This lid covers the dust bin in the top of a floor robot and is opened by hand at every emptying; 50,000 a year are needed. With x rearwards from the robot's axis and depth from its top surface, the recess has a radius of 118.5 mm with a bulge of radius 11.5 at x = 115, a fixed panel, 2 mm thick and bevelled by 1.1 mm under its edge to let the lid's front edge swing past, ends at x = -56.3, and the deck lies 4.5 deep; the lid turns 100° on two knurled 3 × 20 mm steel pins at x = -51.6, depth 3.6, which bear in the shell beyond 102.4 mm from the middle. From 89.4 to 102.3 mm each side the deck has troughs 8.5 deep back to x = -18.5, and pits 14.6 deep whose rear walls, 4.2 mm behind the axis, may stop the open lid, while at x = 120 a push-push latch trips at 1.2 mm, allows 2.2, and has a striker with a 6 × 8 mm foot seated 2.6 deep.

A thin, flush cover with hinge and ribs in one piece suits moulded ABS, 2 mm thick. Opened to 100°, its top face passes the panel's edge with about 0.3 mm to spare.

Each hinge lug is 12 mm wide and has a blind hole of 2.97 mm, so the pin presses in 10 mm deep and stands out as far. A tail on each lug lies under the panel when shut and swings down against the pit's rear wall at 100°, so the lid stands open past upright. Four ribs behind each lug use the depth of the troughs to stiffen the hinge.

A shallow dish, 22 mm across and 1.4 deep, shows where to press. A pad beneath it keeps 1.2 mm of wall and seats the striker. The other ribs are cut at 0.6°, so that they land on the deck together once the latch end has gone down 1.8 mm: past the trip, short of the latch's limit.

The model, in CadQuery:

```python
"""Lid, shut. x runs rearwards from the robot's axis; z runs up from the floor, with the robot's top surface at 75."""

import math
import cadquery as cq

SIDES = (-1, 1)  # left, right
WALL = 2.0
RIB_DRAFT = 0.6
TOP = 75
SEAM = -56
SEAM_GAP = 0.5
LID_R = 118
DISH_X, DISH_D, DISH_DEPTH = 115, 22, 1.4
DECK = 70.5
FRONT_DECK = 66.5
LID_SWING = 100
HINGE_DEPTH = 3.6
HINGE_PIN = 3
HINGE_Y = 90
LUG = 12
LID_PUSH = 0.6  # degrees: 1.8 mm at the latch, which trips at 1.2
HINGE_PIN_Y = 92
HINGE_X = SEAM - SEAM_GAP / 2 + HINGE_DEPTH * math.tan(math.radians(LID_SWING / 2 + 2))  # the open lid stays 4 degrees off the panel
HINGE_Z = TOP - HINGE_DEPTH
TAIL = (4.2, -9.8)
TROUGH_END = -18.5
DISH_PAD = 72.4

under, low = TOP - WALL, FRONT_DECK + 0.5


def level(z):
    return cq.Workplane("XY", origin=(0, 0, z))


def behind(x):
    """All of the lid's space to the rear of x."""
    return cq.Workplane("XY", origin=(x, 0, TOP - 20)).box(400, 400, 40, centered=(False, True, False))


def across(points, origin=(0, 0, 0)):
    """An (x, z) section extruded over the whole width."""
    return cq.Workplane("XZ", origin=origin).polyline(points).close().extrude(200, both=True)


def lean(height, draft):
    return height * math.tan(math.radians(draft))


def drafted(centres, width):
    """Bars along x, narrowing from the lid's underside down by the draft."""
    top = width / 2
    bottom = top - lean(under - low, RIB_DRAFT)
    bars = cq.Workplane("YZ")
    for y in centres:
        bars = bars.polyline([(y - bottom, low), (y + bottom, low), (y + top, under), (y - top, under)]).close()
    return bars.extrude(100, both=True)


def dish():
    ball = (DISH_D ** 2 / 4 + DISH_DEPTH ** 2) / (2 * DISH_DEPTH)
    return cq.Workplane("XZ", origin=(DISH_X, 0, TOP - DISH_DEPTH + ball)).sphere(ball)


def lid_lug():
    """A hinge lug's section about its pin, over the whole width. Its tail lies under the front panel, and stops the open lid in a well of the shell."""
    edge, top = SEAM + SEAM_GAP / 2 - HINGE_X, under - HINGE_Z
    swing = math.radians(-LID_SWING)
    tip = (
        TAIL[0] * math.cos(swing) - TAIL[1] * math.sin(swing),
        TAIL[0] * math.sin(swing) + TAIL[1] * math.cos(swing),
    )
    return across(
        [(edge, top), (3.1, top), (3, -3.8), (-0.7, -3.8), tip, (tip[0] - 0.06, top - 0.5), (edge - 1.5, top - 0.45)],
        origin=(HINGE_X, 0, HINGE_Z),
    )


rib = [
    (HINGE_X + 2, under),
    (10, under),
    (10, DECK + 0.9),
    (TROUGH_END - 1, DECK + 0.7),
    (HINGE_X + 12, low),
    (HINGE_X + 2, low),
]
hinge_ribs = drafted(
    [s * (HINGE_Y + 0.85 + k * (LUG - 1.7) / 3) for s in SIDES for k in range(4)], 1.5
).intersect(across(rib))
lugs = drafted([s * (HINGE_Y + LUG / 2) for s in SIDES], LUG).intersect(lid_lug())

# A disc, with the dish standing out of its rear edge
lid = (
    level(under)
    .circle(LID_R)
    .extrude(WALL)
    .union(level(under).center(DISH_X, 0).circle(DISH_D / 2).extrude(WALL))
    .intersect(behind(SEAM + SEAM_GAP / 2))
)
lid = lid.faces(">Z").edges("<X").fillet(0.8)

bevel = (
    cq.Workplane("XZ")
    .polyline([(LID_R - 0.7, under), (LID_R + 1, under), (LID_R + 1, TOP - 0.8), (LID_R, TOP - 0.8)])
    .close()
    .revolve(360, (0, 0, 0), (0, 1, 0))
)  # its corners clear the shell as it opens
lid = lid.cut(bevel.cut(behind(-30)))

# Ribs, which land on the deck when the dish is pressed to work the latch, and hinge lugs
dish_pad = level(DISH_PAD).center(DISH_X, 0).circle(DISH_D / 2 - 2).extrude(under - DISH_PAD)
rim = level(DECK).circle(LID_R - 3).circle(LID_R - 4.2).extrude(under - DECK).intersect(behind(10))
cross_ribs = (
    level(DECK)
    .pushPoints([(10, 0), (60, 0)])
    .rect(1.2, 400)
    .extrude(under - DECK)
    .intersect(level(DECK).circle(LID_R - 3.6).extrude(under - DECK))
)
push = across([
    (HINGE_X, DECK),
    (HINGE_X + 200, DECK + lean(200, LID_PUSH)),
    (HINGE_X + 200, DECK - 1),
    (HINGE_X, DECK - 1),
])
lid = lid.union(dish_pad).union(rim).union(cross_ribs).cut(push).cut(dish())
lid = lid.union(hinge_ribs).union(lugs)

# Blind; the pins are pressed in from outside, to the bottom, before the lid is fitted.
for s in SIDES:
    lid = lid.cut(
        cq.Workplane("XZ", origin=(HINGE_X, s * HINGE_PIN_Y, HINGE_Z))
        .circle((HINGE_PIN - 0.03) / 2)
        .extrude(-s * (HINGE_Y + LUG + 1 - HINGE_PIN_Y))
    )

result = lid
```
